This piece ties a hollow boom beam to the rear spar of an aircraft wing. The datum is the middle of the beam's top face, seen along the beam, which is 88.9 mm wide and 171.45 mm deep. Two M16 bolts from the spar stand 58 mm to either side, 131.5 mm up on the inboard side and 134 mm up on the outboard side. The beam pushes down with up to 24 kN, safety factor included. Cable bundles pass on both flanks, 72 mm from the middle and 61.5 mm down, and each needs 24 × 60 mm. The boom's round belly lies about 210 mm below the datum, but only 175 mm at 100 mm to the side; the wing's skin has a slot 212 mm wide and 30 mm long. It stays dry. Sixty a year.

A closed plate round the beam carries the push without any bolt through the beam's thin walls. It is laser-cut from 6.35 mm 6061-T6, 200 mm wide and 394 mm high.

The window leaves 0.1 mm a side for adhesive. Below it a strap 23.9 mm deep takes the load in shear on both sides: 24,000 / (2 × 23.9 × 6.35) = 79 MPa. Beside the beam the two cable slots leave 62.9 mm of plate in all, which carries 60 MPa in tension.

The corners have a 45 mm radius. A square lower corner would sit 195 mm below the datum at 100 mm to the side, and would cut through the belly. The bolt holes are 17 mm, the fine clearance for M16; the normal one would be 17.5 mm.

The model, in CadQuery:

```python
"""Saddle rear.

Drawn in the aircraft's coordinates: x runs outboard from its middle, y up from the ground.
The datum, the middle of the beam's top face, lies at x = 1550, y = 2246.5. The beam is called keel here.
"""

import cadquery as cq

INNER_Y = 1550
BOND = 0.1
SADDLE_T = 6.35
CLEARANCE = {16: 17}  # ISO 273 holes
SPARS = {
    "Centre rear spar": ((320, 2068), (1530, 2388)),
    "Outer spar": ((1555, 2380), (4660, 2418)),
}
WEB_BOLT, SADDLE_BOLT = 16, 58
KEEL_TOP, KEEL_WIDE, KEEL_DEEP, KEEL_LANE = 2246.5, 88.9, 171.45, 2185
LANE_Y = 72
LANE = (24, 60)
SADDLE_W = 200


def on_spar(name, y):
    """Seen from behind: the point of a spar's middle line at y."""
    (y0, z0), (y1, z1) = SPARS[name]
    return y, z0 + (z1 - z0) * (y - y0) / (y1 - y0)


def plate(x, y, wide, high):
    """Flat, with z = 0 in the middle of its thickness."""
    return cq.Workplane("XY", origin=(x, y, 0)).box(wide, high, SADDLE_T)


bottom = KEEL_TOP - KEEL_DEEP - 24
top = on_spar("Centre rear spar", INNER_Y)[1] + 52
outline = plate(INNER_Y, (bottom + top) / 2, SADDLE_W, top - bottom).edges("|Z").fillet(45)

keel_window = plate(INNER_Y, KEEL_TOP - KEEL_DEEP / 2, KEEL_WIDE + 2 * BOND, KEEL_DEEP + 2 * BOND)

lane = plate(INNER_Y, KEEL_LANE, *LANE).edges("|Z").fillet(10)

web_bolts = [
    on_spar("Centre rear spar", INNER_Y - SADDLE_BOLT),
    on_spar("Outer spar", INNER_Y + SADDLE_BOLT),
]
web_holes = (
    cq.Workplane("XY")
    .pushPoints(web_bolts)
    .circle(CLEARANCE[WEB_BOLT] / 2)
    .extrude(SADDLE_T, both=True)
)

result = (
    outline.cut(keel_window)
    .cut(lane.translate((-LANE_Y, 0, 0)))
    .cut(lane.translate((LANE_Y, 0, 0)))
    .cut(web_holes)
)
```
